In a pellet extruder the barrel runs at 230 °C, and the water-cooled aluminium throat above it must stay cool enough that pellets don't stick. The two are bolted together; this part lies between them.

- Throat: flat underside with a 26 mm bore, covering the whole joint.
- Barrel: flange 60 mm across, its top 3 mm below the throat. A 25.96 mm spigot goes up through the joint into the throat's bore.
- Four M5 screws on a 47 mm circle, at 45°, pass through and clamp with about 5 kN each.
- The barrel must stay square to the throat when hot, so nothing here may creep.
- As little heat as possible may cross.
- One in each head, 3,000 a year.

Plastic or mineral board would insulate better, but either can creep under 5 kN a screw once it is warm, and then the barrel leans. Among plain metals stainless steel conducts poorly, about a third as well as ordinary steel, and 303 turns easily.

The disc is 60 mm across and fills the 3 mm gap. Its 26.2 mm bore lets the spigot through without touching, so the throat alone centres the barrel.

The rest is done by taking contact away. Two crossed slots, 25 mm wide and 0.8 deep, are milled in the face toward the throat and leave a pad round each screw. The four pads touch on about 450 mm², a fifth of the full face. Each carries 5,000 / 112 = 45 MPa, which steel and aluminium both stand. The lower face stays whole, and the screws pass through 5.5 mm holes.

The model, in OpenSCAD:

```openscad
// Heat break. Z runs up the barrel's axis, and the throat's underside lies at z = -60.

$fn = 192;

CLEARANCE = 5.5;  // for M5
THROAT_HALF = 30;
THROAT_LOW = -60;
BREAK_THICK = 3;
BREAK_SLOT = 25;
BREAK_GAP = 0.8;
TIE_CIRCLE = 47;
BORE = 26.2;
eps = 0.01;

module heat_break_profile() {
    translate([BORE / 2, THROAT_LOW - BREAK_THICK])
        square([THROAT_HALF - BORE / 2, BREAK_THICK]);
}

module tie_holes(z, depth) {
    for (k = [0 : 3])
        rotate([0, 0, (k + 0.5) * 90])
            translate([TIE_CIRCLE / 2, 0, z - depth - 1])
                cylinder(d = CLEARANCE, h = depth + 1 + eps);
}

// Two slots leave a pad round each screw; only these touch the throat.
module heat_break_cuts() {
    end = THROAT_HALF + 6;
    translate([0, 0, THROAT_LOW - BREAK_GAP])
        linear_extrude(BREAK_GAP + eps) {
            square([2 * end, BREAK_SLOT], center = true);
            square([BREAK_SLOT, 2 * end], center = true);
        }
    tie_holes(THROAT_LOW, BREAK_THICK);
}

difference() {
    rotate_extrude() heat_break_profile();
    heat_break_cuts();
}
```
